We need 12,000 posts a year, four for each laboratory rocker. They tie the top cover, which carries the tray's pivot, to the steel chassis that carries the drive.

They stand at the corners of a 190 mm square. Heights count from the chassis's top face:
- Chassis: 3 mm thick, 4.4 mm holes.
- Housing deck, polypropylene: 55 to 57.5 mm, 7.6 mm holes.
- Cover, glass-filled polypropylene: 57.5 to 60.5 mm, 7.0 mm holes.
- Screws: M4 x 8 from above, with a truss head 9.4 mm across; M4 x 10 from below, through the chassis.

When someone leans on the tray's rim, the drive link loads the cover with 370 N, 78 mm behind the middle. Hand and ware add 104 N. A rear post then takes (370 x 173/190 + 104/2) / 2 = 194 N downward; with the hand on the other rim it is pulled up with about 140 N.

The joints must stay tight for days at 50 °C, where the plastics creep, and the cover must come off for service.

Screws that squeeze plastic would slacken as it creeps at 50 °C, so the post itself has to take the screw's preload. I turn it from 12 mm aluminium bar, whose outside needs no cut.

The body is 55.2 mm long and ends in a shoulder under the deck. A 6.5 mm spigot goes on through deck and cover, and the screw head seats on its end. With a flat shoulder and a spigot of 5.45 mm, against 5.5 mm of plastic, the head would nip the cover only at nominal size: even close moulding leaves each floor ±0.05 mm over the year's batches, and a thin pair of 5.4 mm would sit 0.05 mm loose.

So the shoulder is turned back by 0.35 mm inside a rim 0.4 mm wide, and the spigot ends 5.3 mm above that rim. The screw sinks the rim into the deck until its head seats on metal: 5.4 - 5.3 = 0.1 mm deep with the thinnest pair, 0.3 mm with the thickest. Turning both lengths to ±0.02 mm is enough.

The rim covers 14.6 mm². Polypropylene gives way under it at about 75 MPa, its ball hardness, so sinking it takes some 1100 N. A cover screw of class A2-70 pulls about 2500 N at 2 N m, which leaves 1400 N on the spigot. Creep eases the squeeze on the plastic, but the screw stays tight on the metal. How much squeeze is left after days at 50 °C, with 194 N put on the post now and then, must be tried on the first mouldings.

Downward load passes through the rim: 194 N / 14.6 mm² = 13 MPa, far below the 75 MPa that sank it. Should the rim creep deeper, the shoulder inside it meets the deck after 0.25 mm at most.

Both ends are tapped M4, 11 mm deep. At the top the spigot has only 1.25 mm of wall around the thread, so the thread runs 5.35 mm on into the full body. With a screw at each end, the cover lifts off while the posts stay standing. The same cover goes back on as it was; a new one can be 0.1 mm thinner, and if it is loose it needs a 0.1 mm shim washer under it at each post.

The model, in FreeCAD:

```python
"""Pillar. Leads the link's force from the cover to the chassis. The screw seats on its spigot, which passes deck and cover."""

import FreeCAD as App
import Part
from FreeCAD import Vector

WALL = 2.5
DECK = 84
COVER_T = 3
MOTOR_Z = 49
BLOCK_H = 45
CHASSIS_T = 3
CHASSIS_Z = MOTOR_Z - BLOCK_H / 2 - CHASSIS_T
RIM_SINK, RIM_W, RIM_H = 0.2, 0.4, 0.35  # the screw sinks the rim into the deck, which takes up the spread of both floors
PILLAR_D, PILLAR_L, PILLAR_TAP = 12, DECK - WALL - CHASSIS_Z - CHASSIS_T + RIM_SINK, 11
SPIGOT_D, SPIGOT_L = 6.5, WALL + COVER_T - RIM_SINK  # from the rim's top
UP, DOWN = Vector(0, 0, 1), Vector(0, 0, -1)

pillar = Part.makeCylinder(PILLAR_D / 2, PILLAR_L)
pillar = pillar.cut(Part.makeCylinder(PILLAR_D / 2 - RIM_W, RIM_H, Vector(0, 0, PILLAR_L - RIM_H)))
pillar = pillar.fuse(Part.makeCylinder(SPIGOT_D / 2, PILLAR_L + SPIGOT_L)).removeSplitter()
for z, inward in ((0, UP), (PILLAR_L + SPIGOT_L, DOWN)):  # M4
    pillar = pillar.cut(Part.makeCylinder(2, PILLAR_TAP, Vector(0, 0, z), inward))
    pillar = pillar.cut(Part.makeCylinder(1.65, PILLAR_TAP + 2, Vector(0, 0, z), inward))

result = pillar
Part.show(result)
```
